The rear panels, the door and the top of a robot's column are 1.5 mm aluminium sheets. They are screwed at their edges to two aluminium side covers, also 1.5 mm thick, and must come off for service. Wherever a screw goes, the side cover needs a small tab on its inside.

- Datum: the side cover's inner face. The screw's axis is 10.5 mm from it.
- The panel lies flat on the tab. Screws are M3 x 5 and go in from outside.
- The tab becomes a permanent part of the cover, before painting.
- The same tab must serve the left and the right cover.
- Load: up to 100 N along the screw, when someone slaps the stop button on the back panel.
- Indoors; opened a few times a year.
- Twelve in each robot, 1,200 a year.

With 1,200 a year and two mirrored covers, the tab should be a flat blank that works either way up. It is a plain rectangle, 30 x 18 mm, or 60 x 18 mm beside the stop button, laser cut from 5052 sheet, the alloy that welds well to aluminium covers. One long edge is welded to the cover, with a 3 mm fillet on the side away from the panel: the back panel runs right up to the cover, and a bead under it would hold it off the tab.

Thickness follows from the screw. An M3 x 5 reaches 3.5 mm past the panel, so a 3 mm tab uses six turns of thread without a nut or insert. The panel's own 1.5 mm would hold only three.

The slap bends the tab at its weld: 100 N x 10.5 mm over a section of 60 x 3 mm is 12 MPa. Welding softens the sheet to a yield of about 90 MPa, so the tab is safe, and so is the fillet, with 24 MPa over its 2.1 mm throat. With a 30 mm tab the cover would not be: over its 30 x 1.5 mm the same slap is 93 MPa, just past yield, and could bend it. So the two tabs beside the stop button are 60 mm long, which halves this to 47 MPa. The other ten, away from the button, are 30 mm. The model below draws the 60 mm tab; with 30 as the length in BACK_JAMB it draws the other. The 7.5 mm beyond the screw gives the panel a land to lie on.

The hole is tapped in a jig before welding, and masked when the cover is powder coated.

CAD program (OpenSCAD, mm):

```openscad
// Door jamb, in its length for the stop button. The origin is on the screw's axis, in one face of the tab; the side cover's inner face is at y = 10.5.

$fn = 96;

skin = 1.5;
jamb_t = 3;
column_w = 140;
back_jamb = [60, 18];  // this length spares the cover when the stop button is slapped; the ten tabs away from the button are 30 long
jamb_y = 58;
eps = 0.01;

edge = column_w / 2 - skin - jamb_y;

module drill(d, depth) {
    translate([0, 0, -eps])
        cylinder(d = d, h = depth + 2 * eps);
}

difference() {
    translate([-back_jamb[0] / 2, edge - back_jamb[1], 0])
        cube([back_jamb[0], back_jamb[1], jamb_t]);
    drill(3, jamb_t);
}
```
